Under a toy robot, a small swivelling cage holds the drive axle. An upright pinion on the swivel axis has to turn this axle, at 1/1.8 of its own speed.

Datum: where swivel axis and axle axis cross.
- Pinion: 10 teeth, module 0.5, 20 degrees, shifted out by 0.3 module. It stands from 2.7 to 7.1 mm above the axle's axis.
- Axle: steel, 2 mm, running right through.
- Cage: inner side walls at ±9.0 mm along the axle; floor 5.7 mm below the axle's axis.
- The driven tyre skids at about 7 mN m. Bumps push the axle sideways in both directions, and the teeth must not part or jam.
- About 230 rpm, greased, with some dust from the floor.
- 100,000 a year; fitted with a hand press.

Shafts that cross at right angles in so little height suit a crown gear. It has 18 teeth for the 1.8 reduction and is 10.9 mm across, which clears the cage's floor by about 0.25 mm.

Side loads would pull such teeth apart, so the gear also locates the axle. A hub reaches 8.85 mm from the datum on one side, and a sleeve reaches as far on the other. Each leaves 0.15 mm to its wall, and the mesh stays set whichever way the axle is pushed. The sleeve is 4.3 mm across, so it passes 0.55 mm beneath the pinion's end.

Only the hub grips the axle, with a 1.97 mm bore. The sleeve's bore is 2.15 mm, so pressing stays easy. Acetal wears little in grease. The mould parts at the tooth roots, with the hub in one half and teeth and sleeve in the other.

The part in build123d (millimetres):

```python
"""Axle crown. Its hub and its sleeve lie between the walls of the cage, and so hold the mesh against a side load either way.
Here z runs along the axle toward the sleeve's end, from the pitch plane of the teeth; the brief's datum lies at z = 2.5."""

import math
from itertools import accumulate
from build123d import *

DRAFT_MIN = 0.6
SLEEVE_X = 8.85
SHAFT_D = 2
SHAFT_GRIP = 0.03
MODULE = 0.5
GEAR_PLAY = 0.15
TURRET_TEETH = 10
AXLE_TEETH = 18
CROWN_TIP = 0.35
CROWN_ROOT = -0.8
CROWN_DISC = 1.3
CROWN_TOOTH = [((-0.15, 0.86), (0.85, 1.38)), ((-0.15, 0.3), (0.5, 0.2))]  # foot and tip: (beyond the pitch circle, width) at the inner and the outer end
AXLE_CROWN_X = MODULE * TURRET_TEETH / 2


def slope(degrees):
    return math.tan(math.radians(degrees))


def outline(runs, place, grow=0.0):
    """A closed wire through corners (u, v) and curves [(u, v), ...], moved outward by grow; place gives a point in space for u, v."""
    runs = [run if isinstance(run, list) else [run] for run in runs]
    flat = [Vector(*p) for run in runs for p in run]
    turn = math.copysign(1, sum(a.cross(b).Z for a, b in zip(flat, flat[1:] + flat[:1])))
    moved = []
    for before, p, after in zip(flat[-1:] + flat, flat, flat[1:] + flat[:1]):
        a, b = ((way.normalized()).cross(Vector(0, 0, turn)) for way in (p - before, after - p))
        q = p + (a + b) * (grow / max(1 + a.dot(b), 0.2))
        moved.append(Vector(place(q.X, q.Y)))
    edges, k = [], 0
    for run in runs:
        points, k = moved[k:k + len(run)], k + len(run)
        if len(points) > 1:
            edges.append(Edge.make_spline(points, parameters=[0, *accumulate(math.dist(a, b) for a, b in zip(run, run[1:]))]))
        edges.append(Edge.make_line(points[-1], moved[k % len(moved)]))
    return Wire(edges)


def post(start, end, d, draft=1.0):
    """A round post, d across at start, that narrows by draft toward end (and widens, if draft is negative)."""
    way = Vector(end) - Vector(start)
    plane = Plane(origin=start, x_dir=(0, 0.6, 0.8) if way.X else (-1, 0, 0), z_dir=way)
    return Solid.make_cone(d / 2, d / 2 - way.length * slope(draft), way.length, plane) if draft else Solid.make_cylinder(d / 2, way.length, plane)


def turned(runs, origin=(0, 0, 0), axis=(0, 0, 1), start=(1, 0, 0), angle=360):
    """An outline of (place along the axis, radius) revolved about the axis, from the direction start."""
    origin, axis, start = Vector(origin), Vector(axis), Vector(start)
    return Solid.revolve(Face(outline(runs, lambda s, r: origin + axis * s + start * r)), angle, Axis(origin, axis))


def blind_bore(d, mouth, floor):
    """A bore along z from mouth to floor, with a lead-in; here it opens at the floor into the sleeve's bore, and the axle runs on through."""
    return turned([(mouth, 0), (mouth, d / 2 + 0.15), (mouth + math.copysign(0.3, floor - mouth), d / 2), (floor, d / 2), (floor, 0)])


def crown(teeth, long):
    """A crown gear whose pitch plane is z = 0 and whose teeth point up; its hub reaches so far down."""
    pitch, back = MODULE * teeth / 2, CROWN_ROOT - CROWN_DISC
    section = lambda z, inner, outer: Wire.make_polygon([(pitch + r, way * w / 2, z) for way, (r, w) in ((-1, inner), (-1, outer), (1, outer), (1, inner))])
    tooth = Solid.make_loft([section(z, *ends) for z, ends in zip((CROWN_ROOT - 0.05, CROWN_TIP), CROWN_TOOTH)], ruled=True)
    with BuildPart() as gear:
        add(turned([(CROWN_ROOT, 0), (CROWN_ROOT, pitch + 0.95), (back, pitch + 0.95), (back, 2.1), (-long, 2), (-long, 0)]))
        with PolarLocations(0, teeth):
            add(tooth)
    return gear.part


hub, sleeve = SLEEVE_X - AXLE_CROWN_X, SLEEVE_X + AXLE_CROWN_X
with BuildPart() as gear:
    add(crown(AXLE_TEETH, hub))
    add(post((0, 0, CROWN_ROOT), (0, 0, sleeve), 4.3, DRAFT_MIN))
    add([blind_bore(SHAFT_D - SHAFT_GRIP, -hub, CROWN_ROOT), post((0, 0, CROWN_ROOT), (0, 0, sleeve), SHAFT_D + GEAR_PLAY, -DRAFT_MIN)], mode=Mode.SUBTRACT)

result = gear.part
```
